- Outer wall of the front of a low towing vehicle, 600 wide: both sides and the front edge above a recessed light band.
- Datum: the floor under the drive axle; distances run forward.
- Front at 685, corners R55. The side skins start at 323.5, outer faces flush. Bottom edge 25 high, top 293.
- Frame flanges inside each wall: M5 at 335, 70 and 250 high.
- A 3 mm deck frame lies on top with its upper face at 226; from 521 back to 465 it climbs at 50° to the body.
- The light band must be free ahead of 603, from the bumper step up to 185. The step is 66 high and has sides of its own, flush with the walls. Its lens tucks inside each wall, held by M4 at 590, 80.5 and 168.5 high.
- Right wall, seen from the front: three 22 mm panel fittings at 555/155, 555/108 and 518/205 high.
- Fitters clear strapping from the 100 mm castors from the side. These swivel about 450, with the wheel 40 off that axis: at 410 when running forward.
- Takes knocks, no towing load. 100 a year.

One sheet can make both walls and the front edge, which avoids visible seams at the corners. I use 1.5 mm DC01, laser-cut flat with all its openings, then rolled round both corners to R55 and powder coated after welding.

Ahead of 603 only a brow remains, from 185 to 223 high, so the light band is open across the front and round the corners. The brow stops 3 mm under the deck frame's upper face, and the frame lies on its edge. Behind it, the upper edge follows the frame's 50° climb and ends at 293.

A trapezoid arch beside each castor, 160 wide at the foot and reaching 92 above the floor, gives sight of the wheel and room for a hook.

The rear edge ends at 324.5, which leaves a 1 mm joint to the skins. Clearance holes meet the frame and lens screws, and three 22.3 holes take the panel fittings.

CAD program (CadQuery, mm):

```python
"""Nose shell. Side walls and brow in one sheet, rolled round both corners.

The origin lies on the floor, under the middle of the drive axle. The nose points to -y, so distances forward are negative here; only CASTOR_Y is given without its sign.
"""

import math
import cadquery as cq

SIDES = (-1, 1)
CLEAR = {3: 3.4, 4: 4.5, 5: 5.5, 6: 6.6, 8: 9}  # clearance holes, ISO 273
PANEL_HOLE = 22.3  # IEC 60947-5-1
HALF = 300
SKIN = 1.5
CORNER = 55
NOSE_Y = -685
BASE_Z = 25
TOP = 293
SEAM = 1
RISER_Y = -465
BROW_Z = 185
RIM_Z = 226
RIM_T = 3
CHEEK_ANGLE = 50
CHEEK_Y = RISER_Y - (TOP - RIM_Z) / math.tan(math.radians(CHEEK_ANGLE))
SOFFIT_T = 2
BAND_END = -603
LEDGE_Z = 66
BAND_Z = (LEDGE_Z + BROW_Z - SOFFIT_T) / 2
LENS_SCREW_Y = -590
LENS_SCREW_PITCH = 88
ARCH_FOOT, ARCH_TOP, ARCH_Z = 80, 45, 92
NOSE_FITTINGS = {"key": (-555, 155), "socket": (-555, 108), "pendant": (-518, 205)}  # (y, height) in the right wall, seen from the front
BULK_Y = (-350, 550)
SKIN_SEAM = 26
END_SCREW = 15
FLANGE_SCREW_Z = (70, 250)
CASTOR_Y = 450


def rounded_block(half, front, back, radius):
    """A block over the full height, with its two front corners rounded."""
    return (
        cq.Workplane("XY", origin=(0, front, BASE_Z))
        .box(2 * half, back - front, TOP - BASE_Z, centered=(True, False, False))
        .edges("|Z and <Y")
        .fillet(radius)
    )


def drill(x, places, diameter, depth=20):
    """Holes that reach the depth to both sides of a plane."""
    return (
        cq.Workplane("YZ", origin=(x - depth, 0, 0))
        .pushPoints(places)
        .circle(diameter / 2)
        .extrude(2 * depth)
    )


rear = BULK_Y[0] + SKIN_SEAM - SEAM / 2
under = RIM_Z - RIM_T
knee = CHEEK_Y + RIM_T * math.tan(math.radians(CHEEK_ANGLE / 2))
crest = under + (RISER_Y - knee) * math.tan(math.radians(CHEEK_ANGLE))
side = [(NOSE_Y - 1, BROW_Z), (BAND_END, BROW_Z), (BAND_END, BASE_Z),
        (-CASTOR_Y - ARCH_FOOT, BASE_Z), (-CASTOR_Y - ARCH_TOP, ARCH_Z), (-CASTOR_Y + ARCH_TOP, ARCH_Z), (-CASTOR_Y + ARCH_FOOT, BASE_Z),
        (rear, BASE_Z), (rear, TOP), (RISER_Y, TOP), (RISER_Y, crest), (knee, under), (NOSE_Y - 1, under)]

side_view = (
    cq.Workplane("YZ", origin=(-HALF - 1, 0, 0))
    .polyline(side)
    .close()
    .extrude(2 * (HALF + 1))
    .edges(cq.selectors.BoxSelector(
        (-1, -CASTOR_Y - ARCH_TOP - 1, ARCH_Z - 1),
        (1, -CASTOR_Y + ARCH_TOP + 1, ARCH_Z + 1),
    ))
    .fillet(15)
    .edges(cq.selectors.BoxSelector((-1, knee - 1, under - 1), (1, knee + 1, under + 1)))
    .fillet(2 * RIM_T)
)

shell = (
    rounded_block(HALF, NOSE_Y, rear, CORNER)
    .cut(rounded_block(HALF - SKIN, NOSE_Y + SKIN, rear + 1, CORNER - SKIN))
    .intersect(side_view)
    .cut(drill(0, [(BULK_Y[0] + END_SCREW, z) for z in FLANGE_SCREW_Z], CLEAR[5], HALF + 1))
    .cut(drill(0, [(LENS_SCREW_Y, BAND_Z + s * LENS_SCREW_PITCH / 2) for s in SIDES], CLEAR[4], HALF + 1))
    .cut(drill(HALF, list(NOSE_FITTINGS.values()), PANEL_HOLE))
)

result = shell
```
